- Drives two cutting rotors and a generator from a vertical engine shaft: 27 N m, 31 N m at most, at 3,300 rpm.
- Shaft: 25.4 mm, 79 mm long below its shoulder, with a 6.35 mm key. A bolt and a 36 mm washer close the end.
- Belt planes below the shoulder: XPA for the generator at 15 mm, section B for the rotors at 33 and 52 mm.
- The rotors turn at engine speed, on pulleys of 134 mm outside diameter. The generator has a 90 mm datum diameter and wants about 4,700 rpm.
- It goes in with the engine, through a 140 mm hole.
- Grass dust and damp; 300 a year.

Three belts at fixed levels on one short shaft make this a single pulley with three grooves. Equal speed sets the outside at 134 mm, which passes the 140 mm hole. The same rim gives the generator groove a datum of 127.4 mm: 3,300 × 127.4 / 90 = 4,670 rpm.

It is turned from continuous-cast iron bar, which needs no pattern and wears well against belts. Rim, grooves and bore are cut in one holding, so they run true. The B grooves have 34° flanks and the XPA groove 38°, as ISO 4183 asks at these diameters.

The rim is 60 mm wide on a 44 mm hub. The hub is 80 mm long, 1 mm more than the shaft, so the washer clamps the pulley against the shoulder. The keyway is broached right through and leaves 6.3 mm of hub outside it. A phosphate coat slows rust.

CAD program (build123d, mm):

```python
"""Engine pulley. z = 0 is the hub's lower end, and the shaft's shoulder is at z = 80; names in _Z and _ZS are heights above the ground."""

import math
from build123d import *

EDGE = 0.5  # lead-in on turned ends and bores
PULLEY_R, PULLEY_HUB, PULLEY_RIM, PULLEY_L, PULLEY_Z = 67, 44, 26, 45, 218
BELT_B, BELT_XPA = (14, 4.2, 10.8, 11), (11, 3.3, 11, 9)  # ISO 4183 grooves B and SPA: datum width, rim above it, floor below it; the belt's height
NARROW_GROOVE, WIDE_GROOVE = 34, 38  # ISO 4183: the wide one from a datum diameter of 190 in B, and of 118 in SPA
BELT_ZS = (PULLEY_Z + PULLEY_RIM / 2, PULLEY_Z + PULLEY_L - PULLEY_RIM / 2, 268)
CRANK_D, CRANK_KEY, CRANK_KEY_TO, CRANK_SHOULDER_Z, CRANK_STUB = 25.4, 6.35, 15.7, 283, 80  # SAE 1 inch stub
DRIVE_RIM = 60


def outline(*corners, plane=Plane.XY):
    """A polygon; a third number rounds that corner."""
    with BuildSketch(plane) as sketch:
        Polygon(*[c[:2] for c in corners], align=None)
        for c in corners:
            if len(c) > 2:
                fillet(sketch.vertices().sort_by_distance((c[0], c[1], 0))[0], c[2])
    return sketch.sketch


def half_section(*corners):
    """The (radius, z) outline of a round piece; a third number chamfers that corner."""
    points = []
    for before, c, after in zip((corners[-1], *corners), corners, (*corners[1:], corners[0])):
        here = Vector(c[:2])
        cut = [here + (Vector(other[:2]) - here).normalized() * c[2] for other in (before, after)] if len(c) > 2 else [here]
        points += [(p.X, p.Y) for p in cut]
    return outline(*points, plane=Plane.XZ)


def keyway(width, reach, length):
    """Room of a broached keyway, toward +x."""
    with BuildPart() as room:
        Box(reach, width, 2 * length, align=(Align.MIN, Align.CENTER, Align.CENTER))
    return room.part


def groove(r, z, section, angle=NARROW_GROOVE):
    """Corners of a V-belt groove in a rim of radius r, going up."""
    (width, above, below, _), lean = section, math.tan(math.radians(angle / 2))
    top, low = width / 2 + above * lean, width / 2 - below * lean
    return [(r, z - top), (r - above - below, z - low), (r - above - below, z + low), (r, z + top)]


DRIVE_Z = CRANK_SHOULDER_Z - CRANK_STUB

bore, rim = CRANK_D / 2, PULLEY_Z - DRIVE_Z
grooves = [corner for z, *shape in zip(BELT_ZS, (BELT_B, BELT_B, BELT_XPA), (NARROW_GROOVE, NARROW_GROOVE, WIDE_GROOVE)) for corner in groove(PULLEY_R, z - DRIVE_Z, *shape)]
with BuildPart() as pulley:
    revolve(half_section((bore, 0, EDGE), (PULLEY_HUB / 2, 0, EDGE), (PULLEY_HUB / 2, rim), (PULLEY_R, rim, 2 * EDGE), *grooves, (PULLEY_R, rim + DRIVE_RIM, 2 * EDGE),
                         (PULLEY_HUB / 2, rim + DRIVE_RIM), (PULLEY_HUB / 2, CRANK_STUB, EDGE), (bore, CRANK_STUB, EDGE)), Axis.Z)
    add(keyway(CRANK_KEY, CRANK_KEY_TO, CRANK_STUB), mode=Mode.SUBTRACT)

result = pulley.part
```
